Two diaphragm pumps hang below the nose of a spraying drone. This part holds them to the sheet floor above.

Positions count from the middle of the fixing pattern on the floor's underside, x across and y lengthwise:

- four M4 threads in the floor at x = ±70 mm, y = ±15 mm, entered from below;
- pumps of 0.6 kg each, side by side, centred at x = ±23.5 mm;
- each pump has four M4 fixing holes, in rows at y = ±15 mm, 20 to 30 mm apart along x depending on make;
- at least 30 mm between the floor and the pumps' seat, for fingers and nuts;
- an upright face on the left for a power plug, 5.2 x 10.2 mm in section, centred 20.5 mm below the floor.

The pumps vibrate and may leak spray liquid. Build rate: 400 a year.

Pumps of different makes and room for fingers call for a seat held well away from the floor. A hat section gives that from one strip with four bends. It is laser-cut from 2 mm 5052-H32, bent and anodised; there is no tool to pay for at 400 a year.

The hat is 110 mm wide, 50 mm long and 36 mm deep, which leaves 34 mm between floor and seat. Both ends are open, so nuts can be held from front or back. Its brims reach out to 78 mm from the middle, and their screws stand 15 mm outside the upright walls, where a key reaches them from below.

Four slots, 36 mm long and 4.5 mm wide, run across the seat in two rows 30 mm apart. They accept fixing holes up to 31.5 mm apart. The left wall is flat and takes the power plug on adhesive tape.

The model, in CadQuery:

```python
"""Pump bracket. A hat under the nose floor; its slots take two diaphragm pumps."""

import cadquery as cq

CLEAR = {3: 3.4, 4: 4.5, 5: 5.5}  # clearance holes for metric screws
PUMP_W = 110
PUMP_L = 50
PUMP_DROP = 36
PUMP_T = 2
PUMP_SCREWS = (140, 30)


def symmetric(points):
    """An outline from its right half."""
    return points + [(-x, y) for x, y in reversed(points) if x]


brim, side = PUMP_SCREWS[0] / 2 + 8, PUMP_W / 2
upper = symmetric([(brim, 0), (side - PUMP_T, 0), (side - PUMP_T, PUMP_T - PUMP_DROP)])
lower = symmetric([(brim, -PUMP_T), (side, -PUMP_T), (side, -PUMP_DROP)])

bracket = (
    cq.Workplane("XZ")
    .polyline(upper + lower[::-1])
    .close()
    .extrude(PUMP_L / 2, both=True)
    # bends: inside, then outside
    .edges("|Y exc (>Z or <Z or >X or <X)")
    .fillet(PUMP_T)
    .edges("(|Y and (>Z or <Z)) exc (>X or <X)")
    .fillet(2 * PUMP_T)
)
bracket = (
    bracket.copyWorkplane(cq.Workplane("XY"))
    .rarray(*PUMP_SCREWS, 2, 2)
    .hole(CLEAR[4])
)
bracket = (
    bracket.copyWorkplane(cq.Workplane("XY", origin=(0, 0, -PUMP_DROP)))
    .rarray(PUMP_W / 2 - 8, PUMP_SCREWS[1], 2, 2)
    .slot2D(36, CLEAR[4])
    .cutBlind(PUMP_T)
)

result = bracket
```
